A box for used pipette tips has a loose lid, and this is the lid's front wall. Take the lower left corner of the lid's front outline as origin. The lid's top is a plate 135 long and 6 thick, its upper face at 75.5; its right end is a wall 3 thick and 69.5 high at x = 132 to 135. Both end against this part's inner face and are bonded to it. It stands on the foot of the bin inside, a ledge at height 0 from x = 3 to 131 that leaves 3.4 of depth in front of the bin. The bin's walls reach from x = 0 to 131.6 and up to 67.5. The lid is lifted off daily, and someone may lean on it with 30 N. Splashes of reagent and alcohol-free disinfectant reach it. One a robot, 300 a year.

A ledge of 3.4 leaves room for a 3 mm sheet with 0.4 to the bin, so the lid lifts off without rubbing. Frosted acrylic suits it: it cuts cleanly with a laser, needs no finishing, and bonds with solvent to a top and end wall of the same material. Alcohol would craze it, but the brief rules that out.

The outline is 135 x 75.5, so its upper edge is level with the lid's top. The lower left corner is cut away: the foot begins at x = 28.5, and from 38 up a slope runs out to the left end, 6 below the top, so that it supports the lid's plate over its full length. The inner corner of the cut is R4, because acrylic cracks from sharp notches. The remaining foot, 106.5 long, carries 30 N easily where it stands below the load. On the left end, 28.5 outside the foot, 30 N gives 855 N mm, and the lid's own 2.5 N holds against only about 155. There the lid tips, by 2 at most, until it bears on the bin, which then helps to carry the load.

The part in CadQuery (millimetres):

```python
"""Lid cheek, the lid's front wall.

x = 0 is the middle of its length, 67.5 to the right of the brief's origin; y is the height, and z runs from the inner face to the front.
"""

import cadquery as cq

WASTE_L = 135
WASTE_H = 75.5
WASTE_T = 3
LID_T = 6
WASTE_CUT = (28.5, 38)

left, (step, knee) = -WASTE_L / 2, WASTE_CUT

cheek = (
    cq.Workplane("XY")
    .polyline([
        (left + step, 0),
        (-left, 0),
        (-left, WASTE_H),
        (left, WASTE_H),
        (left, WASTE_H - LID_T),
        (left + step, knee),
    ])
    .close()
    .extrude(WASTE_T)
    .edges(cq.selectors.NearestToPointSelector((left + step, knee, WASTE_T / 2)))
    .fillet(4)
)

result = cheek
```
